Holds a crash buffer under a robot's link. x runs from the joint's axis along the link, y across, depth down from the link.

- Link: an 8 mm pin stands out 3.5 mm at x 78; M4 threads at (73, ±24) and (138, ±45).
- A fixed blade passes at depth 5, on a circle round the joint's axis, 70 to 86 mm from it.
- Steel slide, 7 mm thick, x 93.1 to 149.1, moves along y. Its 12 mm neck points to the axis and must be stopped after 15 to 16 mm each way.
- Polyurethane block between two steel plates, 51 mm long in y, plates 36 × 12 mm, centred at x 123.6. They stand through the slide and must be held at both ends; the block needs 41 mm to bulge.
- Cover: 62 mm wide, M3 screws at (89, ±26) and (153.7, ±26), reaching 6 mm in.
- Blow: 3.2 kN along y at x 78; block force 2.56 kN.
- 300 a year.

The blade sets the floor: 4 mm leaves 1 mm above it. Everything else stands on that floor, so the piece is milled from 6061-T6 in one block.

Two posts and a rear wall, 7.3 mm high, guide the slide with 0.1 mm a side and 0.3 mm in height. The posts begin 21.5 mm from the centreline, so the neck meets them after 15.5 mm.

A pocket of 41 × 51 mm, 2.5 mm deep, holds the plates' edges. Sharing the block's force with the cover, it sees 1,280 / (36 × 1.85) = 19 MPa below its chamfered rim.

The pin's hole lies on the line of the blow, so the pin takes it without a twist. Between the chamfers about 2.6 mm bears: 3,200 / (8 × 2.6) = 154 MPa. The M4 screws are countersunk, because the slide runs over the floor; ears carry the rear pair, outside its frame at rest.

The part in FreeCAD (millimetres):

```python
"""J1 buffer case."""

import math
import FreeCAD as App
import Part
from FreeCAD import Vector

LEAD = 0.3  # lead-in chamfer of seats and spigots
EDGE = 0.5  # chamfer of the pocket's rim
PITCH = {2: 0.4, 2.5: 0.45, 3: 0.5, 4: 0.7, 5: 0.8, 6: 1, 8: 1.25}
CLEAR = {2: 2.4, 2.5: 2.9, 3: 3.4, 4: 4.5, 5: 5.5, 6: 6.6, 8: 9}
CONE = 2.24  # countersunk head, in thread diameters
PIN_SLIP = 0.02
BOSS_ROOT = 4.2
STOP_X = 78
STOP_PIN = 8


class BUFFER:
    """J1's buffer under link 1, for full speed with full load; x counts from the J1 axis and z down from the link.
    Its block stands between two plates in the slide's window, and their edges stand in pockets of case and cover, so the slide squeezes it either way. It moves only in a crash."""
    long = 45  # the polyurethane block as fitted
    plate_t, window_w, corner_r = 3, 41, 2.2  # the window leaves the block room to bulge
    neck_w, rail_w, back_w, slide_t = 12, 10, 5, 7  # the slide
    stroke, side_play, play = 15.5, 0.1, 0.15  # each way until the neck meets a post; a side in the guide, and over and under the slide
    case_from, case_w, floor, pocket = 67, 62, 4, 2.5
    post_x, wall_t, wall_l, ear_from, ear_w = (85, 93), 9, 82, 131, 102  # two posts and a wall guide the slide
    case_screw, case_spots = 4, [(x, s * y) for x, y in ((73, 24), (138, 45)) for s in (1, -1)]
    cover_screw, cover_screw_l, cover_pitch = 3, 10, 52


BUFFER.slide_from = BUFFER.post_x[1] + BUFFER.side_play
BUFFER.slide_to = BUFFER.slide_from + BUFFER.rail_w + BUFFER.window_w + BUFFER.back_w
BUFFER.wall_x = (BUFFER.slide_to + BUFFER.side_play, BUFFER.slide_to + BUFFER.side_play + BUFFER.wall_t)
BUFFER.x, BUFFER.window_l = BUFFER.slide_from + BUFFER.rail_w + BUFFER.window_w / 2, BUFFER.long + 2 * BUFFER.plate_t
BUFFER.case_h = BUFFER.floor + BUFFER.slide_t + 2 * BUFFER.play
BUFFER.cover_spots = [(sum(x) / 2, s * BUFFER.cover_pitch / 2) for x in (BUFFER.post_x, BUFFER.wall_x) for s in (1, -1)]
BUFFER.cover_thread = BUFFER.cover_screw_l - BUFFER.floor + 2 * PITCH[BUFFER.cover_screw]


def drill(part, spots, z, d, depth):
    """Holes from height z down."""
    return part.cut([Part.makeCylinder(d / 2, depth, Vector(x, y, z - depth)) for x, y in spots])


def core_depth(m, depth):
    return depth + 2 * PITCH[m]


def tap(part, spots, z, m, depth):
    """Blind thread, with the tap drill two pitches deeper."""
    part = drill(part, spots, z, m, depth)
    return drill(part, spots, z, m - PITCH[m], core_depth(m, depth))


def countersink(part, spots, z, m, through):
    part = drill(part, spots, z, CLEAR[m], through)
    r = CONE * m / 2
    return part.cut([Part.makeCone(0, r, r, Vector(x, y, z - r)) for x, y in spots])


def both(width):
    return (-width / 2, width / 2)


def round_corners(part, spots, r):
    """Fillet the upright edges that stand on the given spots."""
    edges = [e for e in part.Edges
             if any(math.dist((e.CenterOfMass.x, e.CenterOfMass.y), p) < 0.01 for p in spots)]
    return part.makeFillet(r, edges)


def block(x, y, low, high, r):
    box = Part.makeBox(x[1] - x[0], y[1] - y[0], high - low, Vector(x[0], y[0], low))
    return round_corners(box, [(a, b) for a in x for b in y], r)


def buffer_window():
    x = [BUFFER.x + dx for dx in both(BUFFER.window_w)]
    return block(x, both(BUFFER.window_l), BUFFER.floor - BUFFER.pocket, BUFFER.floor, BUFFER.corner_r)


def buffer_case_floor():
    x0, x1, x2 = BUFFER.case_from, BUFFER.ear_from, BUFFER.wall_x[1]
    y, ear = BUFFER.case_w / 2, BUFFER.ear_w / 2
    points = [(x0, -y), (x1, -y), (x1, -ear), (x2, -ear), (x2, ear), (x1, ear), (x1, y), (x0, y)]
    outline = Part.makePolygon([Vector(*p, 0) for p in points + points[:1]])
    plate = Part.Face(outline).extrude(Vector(0, 0, BUFFER.floor))
    roots = [(x1, -y), (x1, y)]
    plate = round_corners(plate, roots, BOSS_ROOT)
    return round_corners(plate, [p for p in points if p not in roots], BUFFER.corner_r)


def buffer_guides():
    """The two posts, which also end the stroke, and the wall."""
    spans = [(BUFFER.post_x, sorted((s * (BUFFER.neck_w / 2 + BUFFER.stroke), s * BUFFER.case_w / 2))) for s in (1, -1)]
    spans.append((BUFFER.wall_x, both(BUFFER.wall_l)))
    return [block(x, y, BUFFER.floor, BUFFER.case_h, BUFFER.corner_r) for x, y in spans]


case = buffer_case_floor().cut(buffer_window())
rim = [e for e in case.Edges
       if abs(e.CenterOfMass.z - BUFFER.floor) < 0.01
       and abs(e.CenterOfMass.x - BUFFER.x) < BUFFER.window_w / 2 + 0.01
       and abs(e.CenterOfMass.y) < BUFFER.window_l / 2 + 0.01]
case = case.makeChamfer(EDGE, rim)
case = case.multiFuse(buffer_guides()).removeSplitter()

pin_d = STOP_PIN + PIN_SLIP
case = drill(case, [(STOP_X, 0)], BUFFER.floor, pin_d, BUFFER.floor)
case = case.cut(Part.makeCone(pin_d / 2 + LEAD, pin_d / 2, LEAD, Vector(STOP_X, 0, 0)))
case = countersink(case, BUFFER.case_spots, BUFFER.floor, BUFFER.case_screw, BUFFER.floor)
case = tap(case, BUFFER.cover_spots, BUFFER.case_h, BUFFER.cover_screw, BUFFER.cover_thread)

result = case
Part.show(result)
```
